Two parallel tubes, 90 mm apart, end in M4 threads, each with a flat seat 7.4 mm in diameter. This part joins the two ends and holds their spacing. It also stops a rubber grommet on each tube from sliding off: the grommets are 14.5 mm in diameter and their outer faces lie in the plane of the seats. Take that plane as datum. At 3 g each grommet pushes outward with up to 25 N. M4 x 10 cap screws with 7 mm heads fix the part, and at least 8 mm of each screw must remain for the thread. Keep within 125 mm across the tubes, in the direction from one to the other. Outdoor use, dry. Make 800 a year, two per product.

Everything it touches lies in one plane, so a flat strip does the job. I cut it by laser from 1.52 mm 5052-H32, with no bends. That thickness leaves 8.5 mm of the M4 x 10 screw for the thread.

The ends are round, 11 mm in radius, about holes 90 mm apart. A grommet reaches 7.25 mm from the tube's axis, so the strip covers it with 3.75 mm to spare even if the rubber shifts. The 25 N acts only a few millimetres outside the screw head, which this sheet carries easily.

The holes are 4.5 mm. That gives each screw 0.25 mm of play all round, enough to take up small errors in the tubes' spacing before tightening. Between the ends the strip narrows to 17 mm, blended with large radii, which saves a little mass. Overall it is 112 x 22 mm.

CAD program (CadQuery, mm):

```python
"""Tie strip."""

import cadquery as cq

THIN = 1.52
M4_CLEAR = 4.5
RAIL_X = 45
TIE_END_R, TIE_WAIST = 11, 17

strip = (
    cq.Workplane("XY")
    .rect(2 * RAIL_X, TIE_WAIST)
    .extrude(THIN)
    .pushPoints([(-RAIL_X, 0), (RAIL_X, 0)])
    .circle(TIE_END_R)
    .extrude(THIN)
)
strip = (
    strip.edges("|Z")
    .filter(lambda e: abs(e.Center().x) < RAIL_X - 5 and abs(e.Center().y) > 1)
    .fillet(25)
)
strip = (
    strip.faces(">Z")
    .workplane(origin=(0, 0, THIN))
    .pushPoints([(-RAIL_X, 0), (RAIL_X, 0)])
    .hole(M4_CLEAR)
)

result = strip
```
